A folding propeller blade for a spraying drone is solid, up to 12 mm thick, and built up in two layers. This is the inner layer, for the blades that turn counter-clockwise. It is formed round a bronze bush, 12 mm across and 12 mm long, on the blade's pivot, and the outer layer is then formed round it. Measured from the pivot, the finished blade has a root of 17 mm radius and 12 mm thickness, is 11.6 mm thick from 12 to 66 mm, 9.2 mm at 212 mm, 7 mm at 312 mm and 4.6 mm at 412 mm, and ends at 522 mm. At 3,380 rpm the blade pulls on its pivot with 6.3 kN. The inner layer must stay centred while the outer one is filled. 2,000 are needed a year.

Both layers have to carry the pull as one, so the core is injection moulded in the same PA6-GF30 as a stiff nylon blade needs. In the shank it is 5.5 mm thick, which leaves about 3 mm outside each face, and neither freezes with voids. It stops 372 mm from the pivot, where the whole blade is only about 5.5 mm thick and can be moulded in one layer.

An eye of 14 mm radius and 5.6 mm thickness surrounds the bush. The core's two long edges are half round, so they cut no notch into the outer layer.

Molten plastic would push a loose core aside. Six short fins, 6 x 2.4 mm, in pairs at 97, 212 and 312 mm, reach the blade's faces, touch the second mould and centre the core. They also key the outer layer. The core is filled through a 4.5 mm stem that ends flush on the root's back, away from the loaded neck.

The part in FreeCAD (millimetres):

```python
"""CCW blade core."""

import math
import FreeCAD as App
import Part
from FreeCAD import Vector

DRAFT = 2
PROP_R = 560
PIVOT_R = 38
ROOT_T = 12
ROOT_R = 17
ROOT_L = 19
ROOT_BUSH, GATE_FLAT = (8.04, 12), 16.2  # a bronze bush is moulded into the root, whose back takes the gates
GATE_Y = 2.6
STEM_D = 4.5
BLADE = [  # radius, leading edge, trailing edge, pitch, thickness; solid, for the stiffness that keeps flutter above the peak speed
    (50, 14, -14, 0, 11.6), (62, 17, -15, 2, 11.6), (74, 21, -17, 7, 11.6), (86, 25, -30, 13, 11.6), (104, 29, -39, 17, 11.6),
    (135, 32, -40, 18, 11.4), (180, 34, -37, 16, 10.6), (250, 36, -30, 13, 9.2), (350, 37, -21, 10, 7),
    (450, 36, -11, 8, 4.6), (505, 32, -6, 7, 3.3), (540, 24, -2, 6, 2.5), (PROP_R, 12, 0, 6, 2)]
CONING = 1.7  # degrees: the blade rises along the line in which thrust and centrifugal force pull it
AIRFOIL = [(0, 0), (0.025, 0.46), (0.12, 0.87), (0.28, 1), (0.55, 0.76), (0.8, 0.38), (0.96, 0.18), (1, 0)]  # along the chord, share of the thickness
SHANK = [(0, 0), (0.025, 0.46), (0.12, 0.87), (0.28, 0.98), (0.55, 0.98), (0.8, 0.88), (0.96, 0.5), (1, 0)]  # a full oval, so that the pull runs through the shank's middle
SHANK_R = (62, 95)  # between these radii the oval flows into the aerofoil
CAMBER, BLADE_DRAFT = 0.04, 10
CORE = [(0.06, 0.34), (0.3, 0.47), (0.48, 0.38), (0.7, 0.25)]  # as the aerofoil; its two edges are half round
SHANK_CORE = [(0.06, 0.34), (0.32, 0.47), (0.56, 0.47), (0.94, 0.38)]
CORE_END, CORE_EYE, CORE_DRAFT = 410, (14, 17, 5.6, 1.5), 4  # the eye round the bush: radius, length, thickness, edge radius
FIN_RADII, FIN_CHORDS, FIN = (135, 250, 350), (0.16, 0.5), (6, 2.4)  # short fins, flush with the faces, centre the core in the second mould and key the skins


def polar(r, angle):
    return r * math.cos(math.radians(angle)), r * math.sin(math.radians(angle))


def spline(points, tangents, steps):
    """A smooth cubic edge that passes the points at the given parameters, with the given derivatives at its ends."""
    knots = [steps[0], *steps, steps[-1]]
    rows = [(points[0] + tangents[0] * ((steps[1] - steps[0]) / 3), 0.0)]
    for point, a, b, c, d, e in zip(points[1:-1], knots, knots[1:], knots[2:], knots[3:], knots[4:]):
        before = (d - c) ** 2 / ((d - a) * (d - b))
        after = (c - b) ** 2 / ((e - b) * (d - b))
        pole, share = rows[-1]
        pivot = 1 - before - after - before * share
        rows.append(((point - pole * before) * (1 / pivot), after / pivot))
    poles = [points[-1], points[-1] - tangents[1] * ((steps[-1] - steps[-2]) / 3)]
    for pole, share in reversed(rows):
        poles.append(pole - poles[-1] * share)
    poles.append(points[0])
    curve = Part.BSplineCurve()
    curve.buildFromPolesMultsKnots(poles[::-1], [4] + [1] * (len(steps) - 2) + [4], [float(s) for s in steps], False, 3)
    return curve.toShape()


def line(a, b):
    return Part.LineSegment(Vector(*a), Vector(*b)).toShape()


def arc(a, b, c):
    return Part.Arc(Vector(*a), Vector(*b), Vector(*c)).toShape()


def tongue(inset, r, length, corner):
    """A half circle that runs on into a rectangle with rounded corners."""
    r, length, corner = r - inset, length - inset, corner - inset
    x, y = length - corner, r - corner
    k = corner * math.sqrt(0.5)
    return Part.Wire([
        arc((0, r, 0), (-r, 0, 0), (0, -r, 0)),
        line((0, -r, 0), (x, -r, 0)),
        arc((x, -r, 0), (x + k, -y - k, 0), (length, -y, 0)),
        line((length, -y, 0), (length, y, 0)),
        arc((length, y, 0), (x + k, y + k, 0), (x, r, 0)),
        line((x, r, 0), (0, r, 0))])


def slot(inset, length, width):
    x, r = (length - width) / 2, width / 2 - inset
    return Part.Wire([
        arc((-x, r, 0), (-x - r, 0, 0), (-x, -r, 0)),
        line((-x, -r, 0), (x, -r, 0)),
        arc((x, -r, 0), (x + r, 0, 0), (x, r, 0)),
        line((x, r, 0), (-x, r, 0))])


def drafted(half, outline, *sizes):
    """An outline that rises and sinks by half from the xy plane, and narrows by the draft both ways."""
    inset = half * math.tan(math.radians(DRAFT))
    up, down = [Part.makeLoft([outline(0, *sizes), outline(inset, *sizes).translated(Vector(0, 0, z))], True, True)
                for z in (half, -half)]
    return up.fuse(down).removeSplitter()


def blade_point(row, along, off=0.0):
    """A point of a section: along its chord from the leading edge (0 to 1), and off its camber line."""
    r, lead, trail, pitch, _ = row
    rise = max(r - BLADE[1][0], 0) * math.tan(math.radians(CONING))
    y = lead + (trail - lead) * along
    camber = CAMBER * min(pitch / 6, 1) * (lead - trail) * (4 * along * (1 - along) - 0.8)
    return Vector(r - PIVOT_R, y, rise + (y - (lead + trail) / 2 - (lead - trail) / 5) * math.tan(math.radians(pitch)) + camber + off)


def foil_share(row):
    """0 in the shank, 1 in the aerofoil, and a smooth step between them."""
    t = min(max((row[0] - SHANK_R[0]) / (SHANK_R[1] - SHANK_R[0]), 0), 1)
    return t * t * (3 - 2 * t)


def blended(row, shank, foil):
    """A section's table at that row, from the shank's and the aerofoil's."""
    return [[u + (v - u) * foil_share(row) for u, v in zip(a, b)] for a, b in zip(shank, foil)]


def blade_skin(row, side):
    """The upper (1) or lower (-1) edge of a section, from the leading edge to the trailing one."""
    points = [blade_point(row, along, side * share * row[4] / 2) for along, share in blended(row, SHANK, AIRFOIL)]
    steps = [0.0]
    for (a, _), (b, _) in zip(AIRFOIL, AIRFOIL[1:]):
        steps.append(steps[-1] + math.sqrt(b - a))
    lean, thick = math.tan(math.radians(BLADE_DRAFT)), row[4]
    blunt, sharp = Vector(0, -lean, -side) * (1.4 * thick), Vector(0, -lean * 4, -side) * (0.9 * thick)
    ends = [Vector(0, -lean, side) * (1.6 * thick), blunt + (sharp - blunt) * foil_share(row)]
    return spline(points, ends, steps)


def blade_rows():
    """The table's rows and more between them, on curves that never overshoot, so that the loft runs true."""
    rates = [[(v - u) / (b[0] - a[0]) for u, v in zip(a, b)] for a, b in zip(BLADE, BLADE[1:])]
    slopes = [rates[0], *([2 * p * q / (p + q) if p * q > 0 else 0 for p, q in zip(a, b)] for a, b in zip(rates, rates[1:])), rates[-1]]
    rows = []
    for a, b, p, q in zip(BLADE, BLADE[1:], slopes, slopes[1:]):
        h = b[0] - a[0]
        count = max(2, round(h / 22))
        for t in (k / count for k in range(count)):
            rows.append([(1 + 2 * t) * (1 - t) ** 2 * u + t * (1 - t) ** 2 * h * m + t * t * (3 - 2 * t) * v + t * t * (t - 1) * h * n
                         for u, v, m, n in zip(a, b, p, q)])
    return rows + [BLADE[-1]]


def blade_root():
    root = drafted(ROOT_T / 2, tongue, ROOT_R, ROOT_L, 4)
    # keeps the gate's scar off the hub
    back, flat = -ROOT_R - 1, -GATE_FLAT + ROOT_T * math.tan(math.radians(DRAFT))
    y = -ROOT_R / 2
    scar = Part.Face(Part.makePolygon([
        Vector(-GATE_FLAT, y, 0), Vector(flat, y, ROOT_T), Vector(back, y, ROOT_T),
        Vector(back, y, -ROOT_T), Vector(flat, y, -ROOT_T), Vector(-GATE_FLAT, y, 0)]))
    return root.cut(scar.extrude(Vector(0, ROOT_R, 0)))


def core_skin(row, side):
    """The upper (1) or lower (-1) edge of the core's section, which is half round at both ends."""
    chord, half, core = row[1] - row[2], row[4] / 2, blended(row, SHANK_CORE, CORE)
    ends = [[(along + way * (share * half - x) / chord, off) for x, off in (polar(share * half, angle) for angle in (0, 30, 60, 90))]
            for (along, share), way in ((core[0], 1), (core[-1], -1))]
    points = [blade_point(row, along, side * off) for along, off in ends[0] + [(along, share * half) for along, share in core[1:-1]] + ends[1][::-1]]
    steps = [0, 1, 2, *[3 + 36 * (along - CORE[0][0]) for along, _ in CORE]]
    steps += [steps[-1] + k for k in (1, 2, 3)]
    lean = math.tan(math.radians(CORE_DRAFT))
    tangents = [Vector(0, -lean, way * side) * (share * half * math.radians(30)) for (_, share), way in ((core[0], 1), (core[-1], -1))]
    return spline(points, tangents, steps)


def lofted(rows, skin):
    return Part.makeLoft([Part.Wire([skin(row, 1), skin(row, -1)]) for row in rows], True, False, False, 8)


def core_rows():
    return [row for row in blade_rows() if row[0] < CORE_END + 1]


def core_eye():
    r, length, thick, edge = CORE_EYE
    eye = drafted(thick / 2, tongue, r, length, 2)
    rims = [e for e in eye.Edges if abs(abs(e.CenterOfMass.z) - thick / 2) < 0.01]
    return eye.makeFillet(edge, rims)


def core_fins():
    """The fins and the gate's stem, which reach the blade's faces."""
    fin = drafted(ROOT_T / 2 + 1, slot, *FIN)
    stem = Part.makeCylinder(STEM_D / 2, ROOT_R / 2, Vector(-ROOT_R, GATE_Y, 0), Vector(1, 0, 0))
    return [fin.translated(blade_point(row, along)) for row in BLADE if row[0] in FIN_RADII for along in FIN_CHORDS] + [stem]


def core_blank():
    """The core before its fins and its stem are cut flush with the blade's faces."""
    core = lofted(core_rows(), core_skin).fuse(core_eye()).removeSplitter()
    return core.multiFuse(core_fins()).removeSplitter()


def blade_outside():
    return lofted(blade_rows(), blade_skin).fuse(blade_root()).removeSplitter()


def make_ccw_core():
    core = core_blank().common(blade_outside())
    bush = Part.makeCylinder(ROOT_BUSH[1] / 2, ROOT_T, Vector(0, 0, -ROOT_T / 2))
    return core.cut(bush).removeSplitter()


result = make_ccw_core()
Part.show(result)
```
